Job: carry a robot's front wheel on the hull's side, while a 20 mm flipper shaft turns inside the same axle. Two a robot, 120 a year.

z runs outward from the hull's face. The hull offers a 40 mm bore and four M5 threads on a 58 circle, all right through its 8 mm wall. The wheel's two bearings, 30 × 42 × 7, sit at z = 12 to 19 and 59 to 66.

Inside go a bush 23 across at z = 45 to 65, a lip seal 28 across and 4 wide at the hull end, and one 26 across and 4 wide at the outer end. The flipper's thrust washer starts at z = 70.

Reckon with 950 N from the wheel at z = 40 and 670 N from the shaft at z = 55, together. Water must not enter the hull.

Everything here is round and shares one axis, so the axle is turned, in two chuckings, and then drilled. I choose 7075 because the walls round the bush and seals are thin.

A spigot of 39.96 centres it in the hull, and a flange of 72 × 5 takes the four screws. An O-ring groove under the flange, inside the screws, keeps water out of the bore. It does not guard the four threads, which also open into the hull, so the screws must go in with sealant on their threads.

The bearing seats are 30.01, a light press. A shoulder of 33.5 stops the inner bearing, and a circlip groove at z = 66 holds the outer one.

Bending is worst at z = 12, where the section is 30 outside and 21.5 inside: (950 × 28 + 670 × 43) / 1,954 = 28 MPa.

The wall is only 1.3 between circlip groove and outer seal. That is acceptable because it lies outboard of both loads. The axle ends at 69.5, short of the thrust washer.

The model, in FreeCAD:

```python
"""Stub axle."""

import math
import FreeCAD as App
import Part
from FreeCAD import Vector

FIT = 0.04
TIGHT = 0.01
CORD, CORD_GROOVE = 1.5, (2, 1.15)  # O-rings
O_RINGS = {"stub": 44, "eccentric": 80, "turret": 118, "block": 47, "output": 52}  # bores
CLEAR = {2: 2.4, 2.5: 2.9, 3: 3.4, 4: 4.5, 5: 5.5, 6: 6.6, 8: 9}
UP = Vector(0, 0, 1)
STUB = dict(pilot=40, flange=72, t=5, pcd=58, end=69.5, bore=23, seal=28, bearings=(12, 59))
FLIPPER_BUSH = dict(z=(45, 65), shoulder=21.5, seal=26, thrust=(20.2, 30, 1.5))
WHEEL_BEARING = (30, 42, 7)


def sin(degrees):
    return math.sin(math.radians(degrees))


def cos(degrees):
    return math.cos(math.radians(degrees))


def polar(radius, angle):
    return radius * cos(angle), radius * sin(angle)


def ring_of(pcd, count, start=0):
    return [polar(pcd / 2, start + 360 * k / count) for k in range(count)]


def on(z, points):
    return [Vector(x, y, z) for x, y in points]


def inner_ring(bearing):
    """Where a ball bearing's inner ring ends."""
    return round(bearing[0] + 0.32 * (bearing[1] - bearing[0]), 1)


def seats(bearing, tight=TIGHT):
    """A bearing's shaft seat, housing bore and width."""
    return round(bearing[0] + TIGHT, 2), round(bearing[1] - tight, 2), bearing[2]


def half_section(*corners):
    """The half section of a round piece, from corners (diameter, z) or (diameter, z, chamfer)."""
    points, line = [Vector(c[0] / 2, 0, c[1]) for c in corners], []
    for k, (corner, point) in enumerate(zip(corners, points)):
        beside = (points[k - 1], points[(k + 1) % len(points)])
        line += [point + (other - point).normalize() * corner[2] for other in beside] if len(corner) > 2 else [point]
    return Part.Face(Part.makePolygon(line + line[:1]))


def drill(shape, points, out, d, depth):
    return shape.cut([Part.makeCylinder(d / 2, depth, point, out * -1) for point in points])


def face_groove(shape, name, z):
    """An O-ring's groove in a face that looks down."""
    (width, deep), middle = CORD_GROOVE, O_RINGS[name] + CORD
    section = half_section((middle - width, z), (middle + width, z), (middle + width, z + deep), (middle - width, z + deep))
    return shape.cut(section.revolve(Vector(0, 0, 0), UP, 360))


STUB_SCREWS = ring_of(STUB["pcd"], 4, 45)


def circlip_groove(d, z):
    """The corners of a DIN 471 groove that starts at z."""
    root, width = {12: (11.5, 1.1), 30: (28.6, 1.6)}[round(d)]
    return (d, z), (root, z), (root, z + width), (d, z + width)


def stub_spindle():
    """The corners of a stub's section from its flange's outer face, over the bearing seats, to its end."""
    first, last = STUB["bearings"][0], STUB["bearings"][1] + WHEEL_BEARING[2]
    d, shoulder = seats(WHEEL_BEARING)[0], inner_ring(WHEEL_BEARING) - 0.3
    return [(shoulder, STUB["t"]), (shoulder, first), (d, first), *circlip_groove(d, last), (d, STUB["end"], 0.5)]


def make_stub_axle():
    b = FLIPPER_BUSH
    pilot, flange, t, end = STUB["pilot"] - FIT, STUB["flange"], STUB["t"], STUB["end"]
    bore, seal = STUB["bore"], STUB["seal"]
    low, high = b["z"]
    inside = [(b["seal"], end, 0.3), (b["seal"], high), (bore, high, 0.3), (bore, low), (b["shoulder"], low), (b["shoulder"], 0), (seal, 0), (seal, -5, 0.5)]
    section = half_section((pilot, -5, 0.5), (pilot, 0), (flange, 0, 0.5), (flange, t, 0.5), *stub_spindle(), *inside)
    stub = section.revolve(Vector(0, 0, 0), UP, 360)
    stub = drill(stub, on(t, STUB_SCREWS), UP, CLEAR[5], t)
    return face_groove(stub, "stub", 0)


result = make_stub_axle()
Part.show(result)
```
